On a tractor sprayer the valves and gauge stand on a post beside the mast, within the driver's reach. The driver sets its angle and then tightens it.

- Lower pivot: an M10 bolt from the mast, with a toothed washer between mast and post.
- Upper pivot: 513 mm from the lower one. An M10 carriage bolt enters from the post's outer side and carries the valve mount; its square neck must not turn in the post.
- A threaded M6 hook is fixed 460 mm from the lower pivot.
- Load: a steadying hand pulls sideways with 100 N at the upper pivot.
- Outdoors. 1,200 a year.

The sideways pull decides the thickness. It makes 100 N × 513 mm = 51 N m at the lower pivot, where the bolt hole leaves 39 mm of a 50 mm wide flat. At 6 mm thick that is 234 mm³ and 219 MPa, which S355 bears. At 4 mm it would be 493 MPa, and the post would stay bent.

So the post is a plain laser-cut flat, 50 × 6 mm and 551 mm long, powder-coated, with no folds. Both pivot holes are 11 mm squares, and there is a 6.6 mm hook hole at 460 mm from either end's pivot. That makes the post the same both ways up, and it can't be fitted wrongly. The corners are rounded to 19 mm, since hands and hoses pass them.

CAD program (OpenSCAD, mm):

```openscad
// Post.

$fn = 96;

POST_L = 513;
POST_W = 50;
POST_T = 6;
POST_END = 19;
HOOK_AT = 460;

module rounded_rect(size, r) {
    offset(r = r)
        offset(delta = -r)
            square(size, center = true);
}

// Outline of a square hole, which keeps a carriage bolt from turning.
module square_hole(d) {
    rounded_rect([d + 1, d + 1], 1);
}

module post() {
    rotate([90, 0, 90])
        linear_extrude(height = POST_T)
            difference() {
                translate([0, POST_L / 2])
                    rounded_rect([POST_W, POST_L + 2 * POST_END], POST_END);

                for (z = [0, POST_L])
                    translate([0, z])
                        square_hole(10);

                for (z = [HOOK_AT, POST_L - HOOK_AT])  // it fits either way up
                    translate([0, z])
                        circle(r = 3.3);
            }
}

post();
```
